Coiled air hoses slide on a steel wire beside two of our overhead rails. I need the part that closes each rail end and holds the wire there.

Take the middle of the rail's underside as datum. The rail is 80 mm wide and 100 mm high. Its end has three M6 threads, at 24 mm either side and 6 mm up, and on the centreline 72 mm up. The wire runs parallel to the rail, 130 mm to one side and 130 mm below the datum. It ends in an M8 stud with a nut on each side of your part, and is tightened to about 300 N. The same part should fit both ends of a rail. It hangs indoors in an assembly hall. We need 80 a year.

The wire's pull bends whatever reaches from the rail's corner to the stud, about 160 mm away. I cut cover and arm in one piece from 8 mm S235 plate by laser, with no weld or fold. Being flat, it fits either end of the rail.

The arm is 36 mm wide. At its root, where it bears on the rail's corner, 300 N × 161 mm over 36 × 8²/6 = 384 mm³ gives 126 MPa, just over half the yield strength. In 6 mm plate it would be over 200 MPa, too close for a wire that someone tightens by feel.

The cover is 84 × 110 mm, so it overlaps the rail on every side and hides the sawn edge. Three 6.6 mm holes take the M6 screws, and a 9 mm hole takes the M8 stud. The arm runs diagonally, the shortest way to the wire, and ends in a full radius round the hole.

CAD program (build123d, mm):

```python
"""Wire plate. An end plate with an arm for the wire on which a coiled hose slides."""

from build123d import *

CLEAR = {4: 4.5, 5: 5.5, 6: 6.6, 8: 9, 10: 11, 12: 13.5, 16: 17.5, 20: 22}
RAIL_W = 80
RAIL_H = 100
RAIL_R = 8
SADDLE_V = 72
PORTS = [(-24, 6), (24, 6), (0, SADDLE_V)]
END_T = 8
WIRE_AT = (-130, -130)

with BuildPart() as plate:
    with BuildSketch():
        with Locations((0, RAIL_H / 2 - 3)):
            RectangleRounded(RAIL_W + 4, RAIL_H + 10, RAIL_R)
        SlotCenterPoint((WIRE_AT[0] / 2 - 10, WIRE_AT[1] / 2 + 10), WIRE_AT, 36)
        with Locations(*PORTS):
            Circle(CLEAR[6] / 2, mode=Mode.SUBTRACT)
        with Locations(WIRE_AT):
            Circle(CLEAR[8] / 2, mode=Mode.SUBTRACT)
    extrude(amount=END_T)

result = plate.part
```
